This bar presses a sewing machine's foot on the cloth and rises with it. All heights are above the sewing plate, foot down.

- Foot: a 6 mm blind bore from 16 mm down to 5 mm, held by an M3 screw from the front at 8 mm.
- Lower guide: brass, 6 mm bore, from 53 to 75 mm.
- Spring collar: 6 mm bore, held by an M5 screw from the front at 90 mm. That screw also runs in a slot in the body, and must keep the foot from turning.
- Upper guide: brass, 6 mm bore, from 132 to 163 mm, adjustable by 4.5 mm up or down.
- A cover's roof is at 189.5 mm, and the bar rises 10 mm.
- Loads: 80 N along the bar, and 24 N of cloth drag at the sole. The dog lifts the bar 28 times a second.
- Oiled daily. 150 a year.

Cloth drag bends the bar where it leaves the lower guide: 24 N x 53 mm = 1.3 N m. A 5.95 mm bar has a section modulus of 20.7 mm³, so the stress is 61 MPa, modest for hardened C45. The 0.05 mm under the 6 mm guides is running clearance. Hard, ground steel in brass puts the wear on the cheaper guides.

At 162 mm long the bar ends at 167 mm. It fills the upper guide and, fully lifted, still stops 12.5 mm under the roof.

Two flats, each 6 mm long, are milled at 3 and 85 mm from the lower end. They take the foot's and collar's screws, and they lie in one plane. The collar's screw is held by its slot, so the flats carry that alignment down to the foot.

The bar is turned and milled soft, then hardened and ground. Both ends have 0.4 mm chamfers.

CAD program (build123d, mm):

```python
"""Presser bar. Two flats in one plane clock the foot to the collar's screw.
z = 0 is the bar's lower end, 5 mm above the sewing plate with the foot down; -y is the front."""

from build123d import *

RUN = 0.05
FLAT = 0.5
BAR_D = 6
POST_H = 16
POST_BORE = 11
PRESSER_BAR_L = 162
COLLAR_H = 10
COLLAR_Z = 85
GUIDE_Z = COLLAR_Z + COLLAR_H / 2
PRESSER_FOOT_SCREW = 8


def outline(corners, plane=Plane.XY):
    """A face through corners (u, v) or (u, v, radius)."""
    with BuildSketch() as sketch:
        Polygon(*[c[:2] for c in corners], align=None)
        for u, v, r in (c for c in corners if len(c) > 2 and c[2]):
            fillet(sketch.vertices().sort_by_distance((u, v, 0))[0], r)
    face = sketch.face()
    return plane * (face if face.normal_at().Z > 0 else -face)


def turned(corners):
    """The half section (radius, z) of a round piece."""
    return outline(corners, Plane.XZ)


def pin_section(d, length, edge=0.4):
    return [(0, 0), (d / 2 - edge, 0), (d / 2, edge), (d / 2, length - edge), (d / 2 - edge, length), (0, length)]


FLAT_L = 6


def flats(d, zs):
    """Seats for set screws on a shaft along z; they face -y."""
    with Locations(*[(0, FLAT - d / 2, z) for z in zs]):
        Box(d, d, FLAT_L, align=(Align.CENTER, Align.MAX, Align.CENTER), mode=Mode.SUBTRACT)


PRESSER_BAR_Z = POST_H - POST_BORE
PRESSER_FLATS = [z - PRESSER_BAR_Z for z in (PRESSER_FOOT_SCREW, GUIDE_Z)]

with BuildPart() as bar:
    revolve(turned(pin_section(BAR_D - RUN, PRESSER_BAR_L)), Axis.Z)
    flats(BAR_D, PRESSER_FLATS)

result = bar.part
```
